On a 600 A bus-duct plug, three 240 V stabs pass out through an earthed steel back; this part insulates and shrouds them, indoors at 40 °C, keeping 12.7 mm of air path between live metal and the steel. From the back's outer face at the middle stab, with x along the duct, y up and z toward it, the stabs are 48 x 6.35 mm bars at y = -57, 0 and 57, in an opening 60 x 136 mm through 3.5 mm of sheet with 4.5 mm holes for ST4.2 x 13 tapping screws at (-37, -28.5) and (37, 28.5); spring fingers 20 mm thick stand on each bar from z = 6 to 82 and push back with about 50 N per stab. The 6.35 mm duct bars run along x and reach in to z = 45, and a keyway at x = 15, from the middle opening down to y = -25, must admit the plug one way up only; 400 are needed a year.

The stabs need cover on both sides of an earthed hole, so one piece carries collars inward and shrouds outward. I compression-mould it in BMC, a glass-filled thermoset that does not soften against warm copper.

Each bar's narrow edges lie only 6 mm from the sides of the opening (30 - 24). The collars reach back 25 mm, 21.5 mm past the sheet, so the path through air exceeds 12.7 mm. Their slots are 48.5 x 6.85 mm at the narrowest, 0.25 mm a side round the bars.

The shrouds are 88 mm high and stand 6 mm past the finger ends. Slots 44 mm deep and 13 mm wide at the mouth let the duct bars through. A 6 mm key stands 9 mm out from the middle shroud at x = 15; with the plug upside down it would meet the duct at x = -15, where there is no keyway. Two ears 14 mm high hold screw holes 11 mm deep, which the 6 mm floor could not. With a hole in the middle of each ear, the base could be screwed to the back upside down; the plug would then enter the duct only upside down, with its outer phases swapped. So one hole stands 5 mm above the middle of its ear, at (37, 33.5), and I ask the back's designer to move its mate from (37, 28.5) to the same place, through all 3.5 mm of sheet. A base turned round then misses both holes by 5 mm, and the collars have only 2.5 mm of play in the opening (68 - 65.5) to make that up.

The model, in CadQuery:

```python
"""Stab base."""

import math

import cadquery as cq

STAB_PITCH = 57
STAB_W = 48
STAB_FLOOR = 6
SHROUD_L = 88
STAB_EARS = [(-37, -STAB_PITCH / 2), (37, STAB_PITCH / 2)]
STAB_SCREWS = [(-37, -STAB_PITCH / 2), (37, STAB_PITCH / 2 + 5)]  # uneven: the base fits the back one way up only
BAR = 6.35

draft = 0.75
stabs = [(0, k * STAB_PITCH) for k in (-1, 0, 1)]


def rounded(width, height, radius, points=((0, 0),)):
    """Rounded rectangles centred on the points."""
    return (
        cq.Sketch()
        .push(list(points))
        .rect(width, height)
        .reset()
        .vertices()
        .fillet(radius)
    )


def copies(tool, points):
    """The tool repeated at the points."""
    return (
        cq.Workplane("XY")
        .pushPoints(points)
        .eachpoint(lambda loc: tool.val().moved(loc))
    )


piece = (
    cq.Workplane("XY")
    .placeSketch(rounded(68, 2 * STAB_PITCH + 42, 3))
    .extrude(STAB_FLOOR, taper=2)
)
ears = cq.Workplane("XY").placeSketch(rounded(12, 22, 3, STAB_EARS)).extrude(14, taper=2)
piece = piece.union(ears)

floor = cq.Workplane("XY", origin=(0, 0, STAB_FLOOR))
depth = SHROUD_L - STAB_FLOOR

# shrouds
shrouds = floor.placeSketch(rounded(60, 31, 2.5, stabs)).extrude(
    depth, taper=draft, combine=False
)
piece = piece.union(shrouds)

# key: the plug enters the duct one way up only
key = floor.placeSketch(rounded(6, 13, 2, [(15, -18)])).extrude(
    56, taper=draft, combine=False
)
piece = piece.union(key)

flare = 2 * depth * math.tan(math.radians(draft))
cavity = (
    cq.Workplane("XY", origin=(0, 0, STAB_FLOOR))
    .rect(49, 22)
    .workplane(offset=depth)
    .rect(49 + flare, 22 + flare)
    .loft(ruled=True)
)
piece = piece.cut(copies(cavity, stabs))

# the duct's bar passes through both sides
bar_path = (
    cq.Workplane("YZ")
    .placeSketch(
        cq.Sketch()
        .push([(y, SHROUD_L - 22) for _, y in stabs])
        .trapezoid(13, 44, 88, angle=180)
    )
    .extrude(32, both=True)
)
piece = piece.cut(bar_path)

# collars through the case
inset = 25 * math.tan(math.radians(1))
collar = (
    cq.Workplane("XY", origin=(0, 0, -25))
    .placeSketch(
        rounded(58 - 2 * inset, 17 - 2 * inset, 3 - inset),
        rounded(58, 17, 3).moved(cq.Location(cq.Vector(0, 0, 25))),
    )
    .loft(ruled=True)
)
piece = piece.union(copies(collar, stabs))

# slots, narrowest at z = 0
slot_w, slot_h = STAB_W + 0.5, BAR + 0.5
rise = STAB_FLOOR * math.tan(math.radians(1))
slot = (
    cq.Workplane("XY", origin=(0, 0, -25))
    .rect(slot_w + 2 * inset, slot_h + 2 * inset)
    .workplane(offset=25)
    .rect(slot_w, slot_h)
    .workplane(offset=STAB_FLOOR)
    .rect(slot_w + 2 * rise, slot_h + 2 * rise)
    .loft(ruled=True)
)
piece = piece.cut(copies(slot, stabs))

pilot = cq.Workplane(obj=cq.Solid.makeCone(1.8, 1.7, 11))
piece = piece.cut(copies(pilot, STAB_SCREWS))

result = piece
```
